We need a folding blade for a two-bladed lifting propeller that turns clockwise seen from above. Datum is the blade's pivot, which lies 28 mm from the rotor's axis.

The pivot is a steel sleeve of 5.95 mm. Between the two 14 mm washers above and below there is 7.7 mm of height. A 6.5 mm post stands 15.5 mm from the pivot, toward the rotor's axis, and the blade must fold past 90 degrees without touching it. The next propeller's axis is about 704 mm away, so keep the whole propeller under 620 mm across.

A pair lifts 17.7 N in hover and 63 N at 5000 rpm, where each blade pulls outward with about 1,000 N. A pitch of 224 mm suits the motor. Blades in a pair must match in weight. They get knocked about and replaced; 400 a year plus spares.

Matched weight, a twisted shape and steady replacement at 400 a year all point to a mould. The material is nylon with 30 % glass, PA6-GF30, for stiffness with some toughness.

The blade reaches 264 mm from its pivot, which makes a 584 mm propeller. Its angle falls from 18 degrees at 58 mm out to 7 at the tip, and keeps close to the pitch over the outer half. The chord is widest at 58 mm out, about 50 mm. Thickness drops from 4.2 mm near the root to 1.5 at the tip, and the trailing edge stays at least 1 mm thick so that the mould fills.

The eye is 18 mm across and 7.5 mm thick, and clears the post by 3.2 mm. A shank runs from it into the blade to spread the pull. Solid, that root would sink and cool slowly, so pins and slots core it from below. About 66 mm2 remains beside the bore, and 1,000 N gives a mean of 15 MPa.

The part in FreeCAD (millimetres):

```python
"""Blade CW."""

import math

import FreeCAD as App
import Part
from FreeCAD import Vector

SLEEVE_D = 6
ROOT_D = 18
ROOT_T = 7.5
BLADE_EDGE = 1  # the trailing edge, thick enough to fill
BLADE_ROWS = [(4, 5.5, 0, -5.5, 0, 4.2), (11, 8.5, 0.4, -10, -0.6, 4.2), (18, 10.5, 1.8, -17, -3.2, 4.2), (27, 13, 4, -25.5, -6.5, 4.2), (40, 16, 6, -30, -9, 4),
              (58, 18, 6.8, -30, -9, 3.7), (82, 18, 6, -28, -7.4, 3.3), (112, 16.5, 4.4, -25, -5.7, 2.9), (145, 14, 3, -22, -4.2, 2.5),
              (180, 11.5, 1.9, -18, -3.1, 2.1), (212, 9, 1.1, -15, -2.4, 1.9), (238, 7, 0.6, -12.5, -2, 1.7), (255, 5.5, 0.2, -10.5, -1.8, 1.6), (264, 2, -0.3, -8, -1.5, 1.5)]
SHANK_ROWS = [(0, 8.7, 3.6, -3.6), (9, 7.8, 3.6, -3.5), (21, 5.5, 3.9, -2.3), (38, 1.5, 3.5, 1.3)]
CORE_TOP, CORE_PINS, CORE_W, CORE_SLOTS = 1.2, (2.2, 12, 8), 1.6, [(0, 11, 29), (-3.8, 11, 19), (3.8, 11, 19)]


def spin(profile):
    """Revolves a profile of (radius, place along the axis)."""
    points = [Vector(r, 0, z) for r, z in profile]
    face = Part.Face(Part.makePolygon(points + points[:1]))
    return face.revolve(Vector(0, 0, 0), Vector(0, 0, 1), 360)


def blade_skin(row, side, hand):
    """The upper (side 1) or lower (-1) curve of a section, from the leading to the trailing edge."""
    x, lead_y, lead_z, trail_y, trail_z, thick = row
    camber = 0.04 * (lead_y - trail_y) * min((x - BLADE_ROWS[0][0]) / 30, 1)
    edge = max(0.4, BLADE_EDGE / thick)
    shape = ((0, 0), (0.03, max(0.5, edge)), (0.12, 0.87), (0.3, 1), (0.55, 0.9), (0.8, 0.4 + 0.55 * edge), (0.96, edge), (1, 0))
    curve = Part.BSplineCurve()
    curve.interpolate(Points=[Vector(x, hand * (lead_y + (trail_y - lead_y) * u), lead_z + (trail_z - lead_z) * u + 4 * camber * u * (1 - u) + side * t * thick / 2)
                              for u, t in shape], Parameters=[0.0, 0.07, 0.18, 0.36, 0.58, 0.79, 0.94, 1.0])
    return curve.toShape()


def shank_section(x, half, top, under):
    corners = [(1, 0), (0.85, 0.7), (0.45, 0.97), (0, 1), (-0.45, 0.97), (-0.85, 0.7)]
    curve = Part.BSplineCurve()
    curve.interpolate(Points=[Vector(x, s * u * half, (top + under) / 2 + s * v * (top - under) / 2) for s in (1, -1) for u, v in corners], PeriodicFlag=True,
                      Parameters=[float(i) for i in range(2 * len(corners) + 1)])
    return Part.Wire([curve.toShape()])


def slot_outline(y, x0, x1, r, z):
    return Part.Wire([
        Part.LineSegment(Vector(x0, y - r, z), Vector(x1, y - r, z)).toShape(),
        Part.Arc(Vector(x1, y - r, z), Vector(x1 + r, y, z), Vector(x1, y + r, z)).toShape(),
        Part.LineSegment(Vector(x1, y + r, z), Vector(x0, y + r, z)).toShape(),
        Part.Arc(Vector(x0, y + r, z), Vector(x0 - r, y, z), Vector(x0, y - r, z)).toShape(),
    ])


def blade_cores():
    d, circle, count = CORE_PINS
    bottom = CORE_TOP - ROOT_T
    draft = ROOT_T * math.tan(math.radians(1))
    cores = []
    for i in range(count):
        a = 2 * math.pi * i / count
        cores.append(Part.makeCone(d / 2 + draft, d / 2, ROOT_T, Vector(circle / 2 * math.cos(a), circle / 2 * math.sin(a), bottom)))
    for y, x0, x1 in CORE_SLOTS:
        cores.append(Part.makeLoft([slot_outline(y, x0, x1, CORE_W / 2 + draft, bottom),
                                    slot_outline(y, x0, x1, CORE_W / 2, CORE_TOP)], True, True))
    return cores


hand = -1

blade = Part.makeLoft([Part.Wire([blade_skin(row, 1, hand), blade_skin(row, -1, hand)]) for row in BLADE_ROWS], True, False, False, 8)
shank = Part.makeLoft([shank_section(*row) for row in SHANK_ROWS], True, False, False, 8)
root = spin([(0, -ROOT_T / 2), (ROOT_D / 2 - 0.1, -ROOT_T / 2), (ROOT_D / 2, 0), (ROOT_D / 2 - 0.1, ROOT_T / 2), (0, ROOT_T / 2)])
part = blade.fuse(shank).fuse(root).removeSplitter()
part = part.cut(Part.makeCylinder((SLEEVE_D + 0.2) / 2, 2 * ROOT_T, Vector(0, 0, -ROOT_T)))
for core in blade_cores():
    part = part.cut(core)

result = part.removeSplitter()
Part.show(result)
```
